Needed: a cap that closes the input side of a wrist reducer and supports its belt-driven shaft. 400 a year, one per robot. Distances run outward from the reducer's flange face.

The flange is 140 mm across with twelve M5 screw positions on 127 mm, first at 15°, and sits in a 142 mm recess. The reducer's 106 mm spigot stands out 14 mm and carries a 2 mm O-ring at 7 mm. Inside the spigot the reducer's carrier, 94 mm across, turns with the wrist and stands out 18 mm. The shaft is 20 mm thick up to 22.5 mm, tapers to a 17 mm shoulder at 26.5 mm, is 15 mm beyond, and turns at 3,500 rpm. It needs two 15 x 28 x 7 bearings and a 20 x 30 x 5 lip seal.

The pulley begins at 28 mm and is hollow, 41 mm across, as far as 44.5 mm. Its belt pulls sideways with about 650 N at 38 mm and leaves toward 180°. The belt's outside radius is 30 mm. Grease must be filled from this side, and none may reach the belt.

The belt's pull decides the shape. At 38 mm it lies inside the pulley, so the cap grows a 37 mm hub that reaches into the hollow with 2 mm of air. The bearings sit there from 26.5 to 40.5 mm. The pull is then only 1 mm beyond the outer bearing's middle, which carries about 740 N. Bearings behind the pulley would leave it overhung.

The piece is turned from 6061-T6 bar, from both sides. A shoulder at 26.5 mm and a snap-ring groove at 40.5 mm hold the outer rings.

The lip seal is fitted from the reducer's side, in a seat at 19 mm, so the bearings stay outside the grease. The 106 mm bore has a 30° lead-in for the O-ring and leaves 5 mm beyond the spigot, but only 1 mm beyond the turning carrier.

An 8 mm flange takes the M5 screws. The body ends at 26 mm, clear of the pulley, with an M6 grease inlet 43 mm from the axis at 0°, away from the belt. It opens over the carrier through a 7 mm wall, so its plug is 6 mm long and set 1 mm deep, to end level with the floor.

The part in CadQuery (millimetres):

```python
"""J5 input cap."""

import math
import cadquery as cq

LEAD = 0.8  # lead-in chamfer of seats
RING_LEAD_ANGLE = 30
RACE_FIT = 0.02
CLEAR = {5: 5.5}
SMALL_PLUG_SIZE = 6

REDUCER_CASE = 106
REDUCER_FLANGE = 140
CASE_BOLT_CIRCLE, CASE_BOLT_COUNT, CASE_BOLT_START = 127, 12, 15
J5_SEAL = (20, 30, 5)
J5_CAP_BEARING = (15, 28, 7)
CAP_FLANGE = 8
CAP_FLOOR = 19
CAP_SHOULDER = 26.5
CAP_HUB_D = 37
CAP_END = 43.5
CAP_RING_Z, SNAP_RING, SNAP_GROOVE = CAP_SHOULDER + 2 * J5_CAP_BEARING[2], (25, 29, 1.2), 1.3

CAP_BODY, CAP_WEB_D, CAP_SEAL_END = (114, CAP_FLOOR + 7), 23, CAP_FLOOR + J5_SEAL[2]
CAP_OUTSIDE = [
    (REDUCER_FLANGE / 2 - 0.5, 0),
    (REDUCER_FLANGE / 2, 0.5),
    (REDUCER_FLANGE / 2, CAP_FLANGE - 0.5),
    (REDUCER_FLANGE / 2 - 0.5, CAP_FLANGE),
    (CAP_BODY[0] / 2, CAP_FLANGE),
    (CAP_BODY[0] / 2, CAP_BODY[1] - 1),
    (CAP_BODY[0] / 2 - 1, CAP_BODY[1]),
    (CAP_HUB_D / 2, CAP_BODY[1]),
    (CAP_HUB_D / 2, CAP_END - 0.5),
    (CAP_HUB_D / 2 - 0.5, CAP_END),
]
CAP_SEAT_R = (J5_CAP_BEARING[1] - RACE_FIT) / 2
CAP_FRONT = [
    (CAP_SEAT_R + 0.5, CAP_END),
    (CAP_SEAT_R, CAP_END - 0.5),
    (CAP_SEAT_R, CAP_SHOULDER),
    (CAP_WEB_D / 2, CAP_SHOULDER),
]
CAP_BACK = [
    (CAP_WEB_D / 2, CAP_SEAL_END),
    (J5_SEAL[1] / 2, CAP_SEAL_END),
    (J5_SEAL[1] / 2, CAP_FLOOR + 0.5),
    (J5_SEAL[1] / 2 + 0.5, CAP_FLOOR),
    (REDUCER_CASE / 2, CAP_FLOOR),
    (REDUCER_CASE / 2, LEAD / math.tan(math.radians(RING_LEAD_ANGLE))),
    (REDUCER_CASE / 2 + LEAD, 0),
]
J5_INLET = (43, 0)  # ahead of the pulley

part = (
    cq.Workplane("XZ")
    .polyline(CAP_OUTSIDE + CAP_FRONT + CAP_BACK)
    .close()
    .revolve(360, (0, 0), (0, 1))
)

# snap ring groove
part = (
    part.copyWorkplane(cq.Workplane("XY", origin=(0, 0, CAP_RING_Z)))
    .circle(SNAP_RING[1] / 2)
    .cutBlind(SNAP_GROOVE)
)

# case bolts
part = (
    part.copyWorkplane(cq.Workplane("XY", origin=(0, 0, CAP_FLANGE)))
    .polarArray(CASE_BOLT_CIRCLE / 2, CASE_BOLT_START, 360, CASE_BOLT_COUNT)
    .hole(CLEAR[5])
)

# inlet, tapped through the wall
part = (
    part.copyWorkplane(cq.Workplane("XY", origin=(0, 0, CAP_BODY[1])))
    .pushPoints([J5_INLET])
    .hole(SMALL_PLUG_SIZE)
)

result = part
```
